- Front end of a 750 W servo motor: bolts it to the machine and holds the locked shaft bearing. 60,000 a year.
- Datum: mounting face and shaft axis; x, y seen from the shaft end.
- Machine: 80 mm square face, pilot 70 h7 x 3 mm, four M6 bolts on a 90 mm circle at the corners, heads behind the flange.
- Bearing 25 x 47 x 12 mm (width -0.12), front face at the datum. A 1.2 mm plate, 71.15 mm across corners, clamps it from behind with four M3 x 6 screws on a 56 mm circle. Its inner ring, 29.6 mm across, must be reachable from the front; the bearing must be removable.
- Frame: starts 16 mm behind, bore 75.05 mm, sealed with 1 mm cord. A 4 mm dowel stands out 2.6 mm at (-21, 35).
- Four M4 tie screws at (21, 35) and every quarter turn; 7 mm heads, 4.5 mm high with washer, below the face.
- Potted coils, 71.1 mm across, reach to 13.8 mm behind; four dimples 1.5 mm deep, on the x and y axes, take the heads of the M3 screws. The stator's iron fills the frame's bore from 20.4 mm behind.
- Bearing load: 649 N radial, 217 N axial. Torque 8.36 N m.

The shape has ribs, pockets and notches, and 60,000 a year pays for a die, so this is an A380 casting with 0.6 mm of stock on its turned faces, but only 0.2 to 0.5 mm in the 71.4 mm bore.

- The flange is 8 mm thick. Behind it, corner reliefs 26 mm from the axis clear the M6 heads.
- The bearing seat is 47.01 mm and only 11.8 mm deep. Even the narrowest ring stands 0.08 mm proud, so the plate clamps the bearing and not the bracket.
- The front lip touches only the outer ring. Its 32 mm opening admits a sleeve to press on the inner ring, and four 3 mm holes let pins push the bearing out. The holes overlap the seat's wall, so the pins may be 1.8 mm thick at most.
- Eight ribs carry the hub; four are 6.5 mm wide for the M3 threads.
- Notches 5 mm deep sink the tie screws.
- A 75.02 mm spigot enters the frame with 0.03 mm play. Its 71.4 mm bore clears the coils but leaves only 1 mm of wall under the O-ring groove.

The model, in CadQuery:

```python
"""Front bracket."""

import math

import cadquery as cq

SQUARE = 80
RELIEF, RELIEF_R, EDGE_R = 26, 6, 1.5  # the four long corner reliefs
FRONT_SEAM = -16
DRAFT = 1
CORE_DRAFT = 2
STOCK = 0.6  # on the machined faces of the castings
LEAD_IN = 0.3
QUARTERS = (0, 90, 180, 270)
TIE_AT, COVER_SCREW_AT = (21, 35), (-21, 35)  # each repeats every quarter turn
TAP_DRILL = {2: 1.6, 2.5: 2.05, 3: 2.5, 4: 3.3, 6: 5}
CLEARANCE = {2: 2.4, 2.5: 2.9, 3: 3.4, 4: 4.5}
FLANGE_T, FLANGE_R = 8, 7
PILOT_D, PILOT_H, PILOT_CHAMFER = 70, 3, 0.6
BOLT_CIRCLE, BOLT_HOLE = 90, 7
NOTCH_W, NOTCH_DEPTH = 9.6, 5
MOUTH_D = 32
PUSH_CIRCLE, PUSH_HOLE = 46, 3  # holes through which the bearing is pushed out
FRAME_BORE, SPIGOT_BORE, SPIGOT_PLAY = 75, 71, 0.03
FRAME_SWELL = 0.05  # the shrunk-in stator widens both ends of the frame so much, and only then have the spigots their play
FRONT_SPIGOT_D = FRAME_BORE - SPIGOT_PLAY + FRAME_SWELL
FRONT_SPIGOT = 4
GROOVE_W = 1.3
GROOVE_DEPTH = 0.8
GROOVE_LAND = 0.5
GROOVE_D = FRAME_BORE - 2 * GROOVE_DEPTH
PIN_PLAY = 0.1
DOWEL_D = 4
DOWEL_AT = COVER_SCREW_AT
DOWEL_LOOSE = DOWEL_D + PIN_PLAY
DOWEL_HOLE = 3.5
DOWEL_CORE = 12
FRONT_BEARING = (25, 47, 12, 32, 29.6)  # 6005, locked; it goes on and comes off over the shaft's end
SEAT_PLAY = 0.01
FRONT_BEARING_END = -FRONT_BEARING[2]
FRONT_HUB_D, FRONT_FLOOR, RIB_T, CAST_R, FLOOR_R = 53, -2.5, 2.4, 1.5, 0.7
LIP_RELIEF_D, LIP_RELIEF = 41, 1
LOBE_WALL, LOBE_R, TIE_FLOOR = 2.2, 1.3, -9
FRONT_ROOM_D = SPIGOT_BORE + 0.4
RETAINER_CIRCLE = 56
HUB_FACE = FRONT_BEARING_END + 0.2  # even the narrowest outer ring of ISO 492 stands proud, so that the retainer clamps it
RETAINER_THREAD, RETAINER_DRILLED, BOSS_D = 6, 8, 6.5


def polar(r, angle):
    return r * math.cos(math.radians(angle)), r * math.sin(math.radians(angle))


def revolved(points):
    """A round feature from its half section (diameter, z)."""
    return cq.Workplane("XZ").polyline([(d / 2, z) for d, z in points]).close().revolve(360, (0, 0, 0), (0, 1, 0))


def drafted(outline, parting, start, end, angle):
    """A prism that has its full outline at the parting height and narrows by the angle away from it."""
    sketches = [
        outline(abs(z - parting) * math.tan(math.radians(angle))).moved(cq.Location((0, 0, z)))
        for z in (start, end)
    ]
    return cq.Workplane("XY").placeSketch(*sketches).loft(ruled=True)


def core(outline, start, floor):
    """A core that rises to a floor with rounded edges."""
    return drafted(outline, start, start, floor, CORE_DRAFT).faces(">Z").edges().fillet(FLOOR_R)


def cut_round(part, tool, angles=QUARTERS):
    """Cut a tool from the part at several angles about the axis."""
    for angle in angles:
        part = part.cut(tool.rotate((0, 0, 0), (0, 0, 1), angle))
    return part


def tapped_hole(size, thread, drilled):
    """A blind tapped hole that enters upward at the origin."""
    drill, sink = TAP_DRILL[size], size + 2 * LEAD_IN
    return revolved([(0, 0), (sink, 0), (size, LEAD_IN), (size, thread), (drill, thread), (drill, drilled),
                     (0, drilled + drill / 2 / math.tan(math.radians(70)))])


def dowel_hole(d, depth, point=140):
    """A blind hole with a lead-in, which enters upward at the origin."""
    return revolved([(0, 0), (d + 2 * LEAD_IN, 0), (d, LEAD_IN), (d, depth),
                     (0, depth + d / 2 / math.tan(math.radians(point / 2)))])


def flange_outline(inset):
    side = SQUARE - 2 * inset
    return cq.Sketch().rect(side, side).vertices().fillet(FLANGE_R - inset)


def body_outline(inset):
    """The square with its four reliefs."""
    side, wall = SQUARE - 2 * inset, RELIEF - inset
    inner = cq.selectors.BoxSelector((-wall - 1, -wall - 1, -1), (wall + 1, wall + 1, 1))
    return (
        cq.Sketch()
        .rect(side, side)
        .rarray(2 * wall + SQUARE, 2 * wall + SQUARE, 2, 2)
        .rect(SQUARE, SQUARE, mode="s")
        .reset()
        .vertices(-inner)
        .fillet(EDGE_R - inset)
        .reset()
        .vertices(inner)
        .fillet(RELIEF_R + inset)
        .reset()
    )


def notch_outline(inset):
    """The notch in the flange's edge that sinks a tie screw's head."""
    return cq.Sketch().push([(TIE_AT[0], TIE_AT[1] + NOTCH_W / 2)]).slot(NOTCH_W, NOTCH_W - 2 * inset, 90).reset()


def lobe_outline(inset):
    """The outline that cores out the lobe at TIE_AT, beside a corner relief."""
    side, wall = SQUARE / 2 - LOBE_WALL - inset, RELIEF - LOBE_WALL - inset
    return (
        cq.Sketch()
        .push([(wall / 2, side / 2)])
        .rect(wall, side)
        .reset()
        .circle(FRAME_BORE / 2 + 1 + inset, mode="s")
        .vertices()
        .fillet(LOBE_R - inset)
        .reset()
    )


def pocket_outline(inset):
    """The pocket between the boss on the x axis and the rib at 45 degrees."""
    boss, rib = BOSS_D / 2 + inset, RIB_T / 2 + inset
    return (
        cq.Sketch()
        .circle(SPIGOT_BORE / 2 - 0.4 - inset)
        .circle(FRONT_HUB_D / 2 + inset, mode="s")
        .push([(0, boss - SQUARE)])
        .rect(2 * SQUARE, 2 * SQUARE, mode="s")
        .reset()
        .push([polar(SQUARE - rib, 135)])
        .rect(2 * SQUARE, 2 * SQUARE, angle=45, mode="s")
        .reset()
        .vertices()
        .fillet(CAST_R - inset)
        .reset()
    )


def front_bore_profile():
    seat, end = FRONT_BEARING[1] + SEAT_PLAY, FRONT_SEAM - FRONT_SPIGOT
    return [(FRONT_ROOM_D + 2 * LEAD_IN, end), (FRONT_ROOM_D, end + LEAD_IN), (FRONT_ROOM_D, HUB_FACE), (seat + 2 * LEAD_IN, HUB_FACE),
            (seat, HUB_FACE + LEAD_IN), (seat, 0), (LIP_RELIEF_D, 0), (LIP_RELIEF_D - 2 * LIP_RELIEF, LIP_RELIEF), (MOUTH_D, LIP_RELIEF)]


# flange and body
bracket = drafted(flange_outline, STOCK, 0, -FLANGE_T, DRAFT).union(drafted(body_outline, STOCK, 0, FRONT_SEAM, DRAFT))
bracket = cut_round(bracket, drafted(notch_outline, STOCK, STOCK, -NOTCH_DEPTH, CORE_DRAFT))

# pilot
bracket = bracket.union(revolved([(0, 0), (PILOT_D, 0), (PILOT_D, PILOT_H - PILOT_CHAMFER),
                                  (PILOT_D - 2 * PILOT_CHAMFER, PILOT_H), (0, PILOT_H)]))

# spigot and its groove
spigot_end = FRONT_SEAM - FRONT_SPIGOT
groove_top = FRONT_SEAM - GROOVE_LAND
groove_bottom = groove_top - GROOVE_W
bracket = bracket.union(revolved([
    (0, FRONT_SEAM), (FRONT_SPIGOT_D, FRONT_SEAM),
    (FRONT_SPIGOT_D, groove_top), (GROOVE_D, groove_top), (GROOVE_D, groove_bottom), (FRONT_SPIGOT_D, groove_bottom),
    (FRONT_SPIGOT_D, spigot_end + LEAD_IN), (FRONT_SPIGOT_D - 2 * LEAD_IN, spigot_end), (0, spigot_end),
]))

# the retainer's pilot, and the bearing's seat with a lip that touches the outer ring only
bracket = bracket.cut(revolved([(0, spigot_end), *front_bore_profile(),
                                (MOUTH_D, PILOT_H - LEAD_IN), (MOUTH_D + 2 * LEAD_IN, PILOT_H), (0, PILOT_H)]))

# the lobes are cored out; the dowel's lobe has a round core instead
bracket = cut_round(bracket, core(lobe_outline, FRONT_SEAM - STOCK, TIE_FLOOR))
bracket = cut_round(bracket, core(lobe_outline, FRONT_SEAM - STOCK, FRONT_FLOOR).mirror("YZ"), QUARTERS[1:])
bracket = bracket.cut(
    cq.Workplane("XY", origin=(*DOWEL_AT, FRONT_SEAM - STOCK))
    .circle((DOWEL_LOOSE - STOCK / 2) / 2)
    .extrude(DOWEL_CORE, taper=CORE_DRAFT)
)

# eight pockets between the ribs, four of which carry the retainer's bosses
pocket = core(pocket_outline, HUB_FACE - STOCK, FRONT_FLOOR)
bracket = cut_round(bracket, pocket)
bracket = cut_round(bracket, pocket.mirror("XZ"))

# mounting, tie screw and push-out holes
bracket = (
    bracket.copyWorkplane(cq.Workplane("XY"))
    .polarArray(BOLT_CIRCLE / 2, 45, 360, 4)
    .cskHole(BOLT_HOLE, BOLT_HOLE + 2 * LEAD_IN, 90, FLANGE_T + 1)
    .polarArray(math.hypot(*TIE_AT), math.degrees(math.atan2(TIE_AT[1], TIE_AT[0])), 360, 4)
    .hole(CLEARANCE[4])
    .copyWorkplane(cq.Workplane("XY", origin=(0, 0, PILOT_H)))
    .polarArray(PUSH_CIRCLE / 2, 45, 360, 4)
    .hole(PUSH_HOLE, PILOT_H + 0.5)
)

# the retainer's screws and the dowel
bracket = cut_round(bracket, tapped_hole(3, RETAINER_THREAD, RETAINER_DRILLED).translate((RETAINER_CIRCLE / 2, 0, HUB_FACE)))
bracket = bracket.cut(dowel_hole(DOWEL_LOOSE, DOWEL_HOLE).translate((*DOWEL_AT, FRONT_SEAM)))

result = bracket
```
